Design the piece that carries a large wheel outboard of a crawler's small wheel hub; 800 a year. Measure from the hub's flat end face.

- Hub: a 25.95 mm pilot stands 3 mm proud. On it sit a 24 mm washer and an M8 cap screw, reaching 13 mm out; they stay in place. Three M5 threads, 9 mm deep, lie on a 36 mm circle.
- Wheel: its back face is at 32 mm, with a 16 mm centring bore of which you may use 2.5 mm. Three M5 cap heads, 8.5 mm across and 5 mm high, stand out of it on the same circle and angles as the hub's threads. A central M8 screw comes from outside and reaches in to 21 mm from the hub.

Peak torque is 16 N m. A drop puts about 960 N on the tyre, 38 mm from the hub face. It works in sewage.

The adapter has to reach over a screw that stays put, so its hub end is a 26 mm bore 14 mm deep: it centres on the pilot and clears the screw head by 1 mm. It is turned from 6061 bar and painted against the sewage, but only on its outer side. The bore, holes, end faces, spigot and thread are masked: the bore and the spigot each have 0.05 mm of play, and a coat of only 0.03 mm would take up 0.06 mm. The wheel is painted too, and a coat in its 16 mm bore would jam the spigot just as well, so its designer is asked to mask that bore and the face that meets the adapter. Grease keeps the sewage off the bare bore and spigot.

Each of the three holes does two jobs. It is 5.5 mm for the first 17 mm, then 8.7 mm to the wheel's face. The adapter's own M5 screws seat at the step, and the wheel's screw heads enter the same holes as drive pegs. Both sets must be ordered with plain heads: knurled ones may measure 8.72 mm and would jam. At 16 N m each peg carries 16 / 0.018 / 3 = 296 N, so the central M8 only has to clamp.

The body grows from 44 to 49 mm where the holes widen; at 44 mm they would break through the side. A 15.95 mm spigot, 2.5 mm long, centres the wheel, and the M8 thread starts in it. The drop's 36 N m loads the worst hub screw with about 750 N, well within an M5.

CAD program (FreeCAD, mm):

```python
"""Hub adapter."""

import math

import FreeCAD as App
import Part
from FreeCAD import Vector

PITCH = {1.6: 0.35, 2: 0.4, 2.5: 0.45, 3: 0.5, 4: 0.7, 5: 0.8, 6: 1, 8: 1.25}  # ISO 261 coarse
CLEAR = {1.6: 1.8, 2: 2.4, 2.5: 2.9, 3: 3.4, 4: 4.5, 5: 5.5, 6: 6.6, 8: 9}  # ISO 273 medium


def polar(r, degrees):
    return r * math.cos(math.radians(degrees)), r * math.sin(math.radians(degrees))


def bolt_circle(r, count, start=0):
    return [polar(r, start + 360 * k / count) for k in range(count)]


TYRE_X = 147
RIM_WEB = 6
RIM_PILOT = 16
RIM_BOLTS = bolt_circle(18, 3, -10)  # their heads are the drive pegs
SMALL_X = 68
HUB_FACE = 41
HUB_PILOT = 26
ADAPTER_L = TYRE_X - RIM_WEB - SMALL_X - HUB_FACE
ADAPTER_SEAT, ADAPTER_POCKET, PEG_HOLE = 17, 14, 8.7
# Only the outer side is painted: the bore, holes, end faces, spigot and thread are masked
HUB_ADAPTER = [(HUB_PILOT, 0, 0.5), (44, 0, 0.3), (44, 8), (49, 14), (49, ADAPTER_L, 1), (RIM_PILOT - 0.05, ADAPTER_L),
               (RIM_PILOT - 0.05, ADAPTER_L + 2.5, 0.5), (0, ADAPTER_L + 2.5), (0, ADAPTER_POCKET), (HUB_PILOT, ADAPTER_POCKET)]


def half_section(profile):
    """A turned outline as (radius, z), with its chamfers cut."""
    points = [Vector(p[0] / 2, 0, p[1]) for p in profile]
    section = []
    for k, (here, given) in enumerate(zip(points, profile)):
        if len(given) == 3:
            for j in (k - 1, (k + 1) % len(points)):
                section.append(here + (points[j] - here).normalize() * given[2])
        else:
            section.append(here)
    return section


def turned(profile):
    section = half_section(profile)
    face = Part.Face(Part.makePolygon(section + section[:1]))
    return face.revolve(Vector(0, 0, 0), Vector(0, 0, 1), 360)


def pilot_of(d, depth):
    """Diameter and full depth of the drilled hole under a thread."""
    pitch = PITCH[d]
    return round(math.ceil((d - pitch) * 20 - 1e-6) / 20, 2), depth + 1.5 * pitch + 0.1


def tapped(top, thread_d, thread_depth):
    d, depth = pilot_of(thread_d, thread_depth)
    tip = depth + d / 2 * math.tan(math.radians(20))
    return turned([(0, top), (thread_d, top), (thread_d, top - thread_depth), (d, top - thread_depth),
                   (d, top - depth), (0, top - tip)])


def drilled(points, z, d, depth):
    return [Part.makeCylinder(d / 2, depth, Vector(x, y, z)) for x, y in points]


adapter = turned(HUB_ADAPTER)
adapter = adapter.cut(drilled(RIM_BOLTS, 0, CLEAR[5], ADAPTER_SEAT))
adapter = adapter.cut(drilled(RIM_BOLTS, ADAPTER_SEAT, PEG_HOLE, ADAPTER_L - ADAPTER_SEAT))
adapter = adapter.cut(tapped(ADAPTER_L + 2.5, 8, 16))

result = adapter
Part.show(result)
```
